This plate closes the electronics bay of a small quadcopter and carries its battery and an action camera. From the middle of the bay, x sideways and y to the nose, M3 screws hold it to standoffs at (±16.5, ±25) and (±13.5, −76.3), and to the camera cage at (±14.5, 78.5) and (±14, 60). A battery plug with a body 15.8 × 8.2 mm, corners 1.5 mm, stands through its tail at (0, −89) with M2.5 screws 20.5 mm apart; the plate must lift off while the plug stays behind. The plug's flange, 26 × 9.4 mm, lies against the plate's inner face, and aerials 12 mm across stand behind the tail at (±7, −99.9). Two straps 16 mm wide wrap it at y 2 and y −51, with their inner faces 13.3 mm either side of the middle. At full thrust the battery presses with 20 N and the camera with 13 N. Propellers leave 28 mm free to each side. The plate is used outdoors in dry weather, and 1,500 are needed a year.

The battery sets the thickness. The longest span under it is 51 mm, between the standoffs at y −25 and −76.3. If all 20 N bore at mid-span, the moment would be 20 × 51 / 4 = 255 N·mm. Two strips 5.8 mm wide and 2 mm thick remain there beside the window, so the stress is 33 MPa. Phenolic laminate carries that, and a flat plate needs only routing.

The front strap passes through two slots, 19 × 2.6 mm. The rear one needs none: the outline itself draws in to 13.3 mm a side at y −42 to −60. The tail is a fork with a gap 16 mm wide, open to the rear, with 0.1 mm round the plug's body, so the plate lifts away once its ten M3 screws and the plug's two are out. The tail ends at y −93.7, flush with the plug's flange and 0.2 mm short of the aerials. Six windows save mass. Their corners have a 2 mm radius to suit the cutter, and the 2.6 mm slots limit its diameter.

The model, in build123d:

```python
"""Top plate, drawn upside down: the battery's face is z = 0, and +x is the aircraft's left side."""

from build123d import *

TOP_T = 2
M3_CLEAR = 3.1
M2_5_CLEAR = 2.6
PLAY = 0.1
FRONT_POST, REAR_POST, TAIL_POST = (16.5, 25), (16.5, -25), (13.5, -76.3)
NOSE_SCREW = (14.5, 78.5)
CHEEK_TAIL_SCREW = (14, 60)
TOP_HALF = [(6.5, 75, 3), (10.3, 83, 1.5), (18, 83, 3), (18.2, 56, 20), (19.2, 36, 8), (25.3, 20, 10), (25.3, -11, 10),
            (19.4, -35, 6), (18.8, -39.5, 1.5), (13.3, -42, 1.5), (13.3, -60, 1.5), (17.8, -64.5, 3), (17.6, -82, 10)]
TOP_WINDOW_HALVES = [[(4.5, 71, 2), (10, 65, 2), (10, 54, 2)], [(13.5, 50, 2), (13.5, 42, 2), (5, 33, 2)], [(5, 29, 2), (10.5, 23, 2), (10.5, 14, 2)],
                     [(7.5, 10, 2), (7.5, -8, 2)], [(9.5, -12, 2), (9.5, -32, 2), (5, -37, 2)], [(7.5, -41, 2), (7.5, -64, 2), (4.5, -72, 2)]]
STRAP_HALF_SPAN = 13.3
STRAP_YS = (2, -51)
STRAP_SLOT = (19, 2.6)
XT60_Y = -89
XT60_PITCH = 20.5
XT60_BODY = (15.8, 8.2, 1.5)
XT60_FLANGE = (26, 9.4)
TOP_TAIL_Y = XT60_Y - XT60_FLANGE[1] / 2
TOP_FORK = [(15.7, TOP_TAIL_Y, 2.5), (XT60_BODY[0] / 2 + PLAY, TOP_TAIL_Y, 0.8),
            (XT60_BODY[0] / 2 + PLAY, XT60_Y + XT60_BODY[1] / 2 + PLAY, XT60_BODY[2])]  # the top plate's tail, round the plug


def outline(corners, plane=Plane.XY):
    """A sketch through the corners, each rounded by its radius."""
    with BuildSketch(plane) as sketch:
        with BuildLine():
            FilletPolyline(*[c[:2] for c in corners], radius=[c[2] for c in corners], close=True)
        make_face()
    return sketch.sketch


def flipped(points):
    return [(-x, *rest) for x, *rest in points]


def whole(half):
    """The symmetric outline of a left half."""
    return half + flipped([c for c in half[::-1] if c[0]])


def pairs(*points):
    """Each place, and its twin on the right side."""
    return [p for x, y in points for p in ((x, y), (-x, y))]


UP = (0, 0, 1)
POSTS = pairs(FRONT_POST, REAR_POST, TAIL_POST)
TOP = whole(TOP_HALF + TOP_FORK)
TOP_WINDOWS = [whole(half) for half in TOP_WINDOW_HALVES]
STRAP_SLOTS = pairs((STRAP_HALF_SPAN + STRAP_SLOT[1] / 2, STRAP_YS[0]))
XT60_SCREWS = pairs((XT60_PITCH / 2, XT60_Y))

with BuildPart() as plate:
    extrude(outline(TOP), TOP_T, dir=UP)
    for window in TOP_WINDOWS:
        extrude(outline(window), TOP_T, dir=UP, mode=Mode.SUBTRACT)
    with BuildSketch():
        with Locations(*STRAP_SLOTS):
            SlotOverall(*STRAP_SLOT, rotation=90)
    extrude(amount=TOP_T, mode=Mode.SUBTRACT)
    with Locations(*POSTS, *pairs(NOSE_SCREW, CHEEK_TAIL_SCREW)):
        Hole(M3_CLEAR / 2)
    with Locations(*XT60_SCREWS):
        Hole(M2_5_CLEAR / 2)

result = plate.part
```
